Please design the arm that carries an exoskeleton's hip joint out from the pelvis. Each suit has an upper and a lower one on each side, and a single piece must serve all four places: 40 a year.

Measure from the axis of the M12 stud at the inner end. There the wing's flat back lies on the pelvis's middle piece, to which it must be fixed rigidly. The hip carrier, 50 mm high, sits between the backs of an upper and a lower wing. It is held by an M8 bolt at 146 mm and an M10 stud at 170 mm. A belt cover is held by an M6 bolt at 82.5 mm, parallel to the back and 9.5 mm from it; its spacer stands on a face 17.5 mm to the front of the stud line.

When the wearer stands on one leg, a wing takes 3.5 kN along its length and 300 N across its back. The M12 lock nut is turned with a socket. Indoor use.

A channel gives the flat back and the side face that the neighbours ask for. It is 35 mm wide, 15 mm high and 2 mm thick, laser-cut and bent from S355, which welds readily to the middle piece. Inside it is 31 mm wide, which leaves room for a socket on the 18 mm nut.

At the stud hole about 91 mm² is left, so 3.5 kN gives 38 N/mm². The 300 N over half the 170 mm span bends it with 26 N m, another 120 N/mm² or so. The pull acts at the back, some 5 mm off the centroid of what is left there, which adds about 90 N/mm². Both bending stresses are highest at the flanges' free edges, where the direct 38 N/mm² works against the 90. That leaves about 175 N/mm² at most, well under the yield strength of 355 N/mm².

The length is 200 mm, 15 mm beyond each end hole. The belt's hole goes through both flanges, so the same piece fits left, right, top and bottom. The 6.6 mm holes are drilled after bending. Two round holes and three slots lie between the joints.

The model, in build123d:

```python
"""Pelvis wing, along y from its inner end: the M12 stud's axis is at y = 15, the back lies on z = 0 and the flanges stand up."""

import math
from build123d import *

CHANNEL = (25, 15, 1.5)  # mounting channel: web, flange, thickness
WIDE_CHANNEL = (35, 15, 2)
WEB, FLANGE, GAUGE = CHANNEL
FLANGE_LINE = 9.5  # bolt line of a flange, from the web's outer face
PERF_PITCH, PERF_HOLE, PERF_SLOT = 25, 10, (15, 7)
PET = 2  # cladding
CLEAR = {4: 4.5, 5: 5.5, 6: 6.6, 8: 9, 10: 11, 12: 13}
PELVIS_WING = 200
PELVIS_STUD_X = 36
WING_SPAN = 170
WING_ANGLE = 20
CARRIER_LOCK = 24
BELT_R = 300
BELT_STANDOFF = 12.5
X = Vector(1, 0, 0)


def cos(degrees):
    return math.cos(math.radians(degrees))


def tan(degrees):
    return math.tan(math.radians(degrees))


def spot(at, out, across=None):
    """A place on a face, with z pointing out of it."""
    return (Plane(Vector(at), z_dir=out) if across is None else Plane(Vector(at), across, out)).location


def drill(d, spots, depth=5):
    with Locations(*spots):
        Cylinder(d / 2, 2 * depth, mode=Mode.SUBTRACT)


def channel(plane, length, size=CHANNEL):
    """Channel along the plane's y, its web on the plane and its flanges up."""
    web, height, t = size
    with BuildSketch(Plane(plane.origin, plane.x_dir, -plane.y_dir)) as section:
        with Locations((0, height)):
            RectangleRounded(web, 2 * height, 2 * t)
            RectangleRounded(web - 2 * t, 2 * (height - t), t, mode=Mode.SUBTRACT)
            Rectangle(web, height, align=(Align.CENTER, Align.MIN), mode=Mode.SUBTRACT)
    extrude(section.sketch, length, dir=plane.y_dir)


def perforate(plane, length, bolts=(), t=GAUGE, start=0):
    """Round holes and slots in turn along the plane's y, left out beside bolts."""
    count = int((length - start) // PERF_PITCH)
    places = [(k % 2, (start + length) / 2 + (k - (count - 1) / 2) * PERF_PITCH) for k in range(count)]
    taken = [plane.to_local_coords(b.position) for b in bolts]
    places = [(slot, y) for slot, y in places if all((p - Vector(0, y, 0)).length > 17 for p in taken)]
    with BuildSketch(plane) as holes:
        if rounds := [(0, y) for slot, y in places if not slot]:
            with Locations(*rounds):
                Circle(PERF_HOLE / 2)
        if slots := [(0, y) for slot, y in places if slot]:
            with Locations(*slots):
                SlotOverall(*PERF_SLOT, rotation=90)
    if places:
        extrude(holes.sketch, t, dir=plane.z_dir, mode=Mode.SUBTRACT)


def straight_channel(length, holes, size=CHANNEL, flange_holes=()):
    """A length of channel along y. holes: [(y, diameter)] in the web; flange_holes likewise, through both flanges."""
    with BuildPart() as piece:
        channel(Plane.XY, length, size)
        perforate(Plane.XY, length, [Pos(0, y) for y, _ in holes], size[2])
        for y, d in holes:
            drill(d, [Pos(0, y)])
        for y, d in flange_holes:
            drill(d, [spot((0, y, FLANGE_LINE + (size[1] - FLANGE) / 2), X)], size[0])
    return piece.part


WING_END = (PELVIS_WING - WING_SPAN) / 2
BELT_BOLT = (WIDE_CHANNEL[0] / 2 + BELT_STANDOFF + PET + BELT_R) * tan(WING_ANGLE) - PELVIS_STUD_X / cos(WING_ANGLE)  # where the belt runs along the wing

holes = [(WING_END, CLEAR[12]), (WING_END + WING_SPAN - CARRIER_LOCK, CLEAR[8]), (WING_END + WING_SPAN, CLEAR[10])]

result = straight_channel(PELVIS_WING, holes, WIDE_CHANNEL, [(WING_END + BELT_BOLT, CLEAR[6])])
```
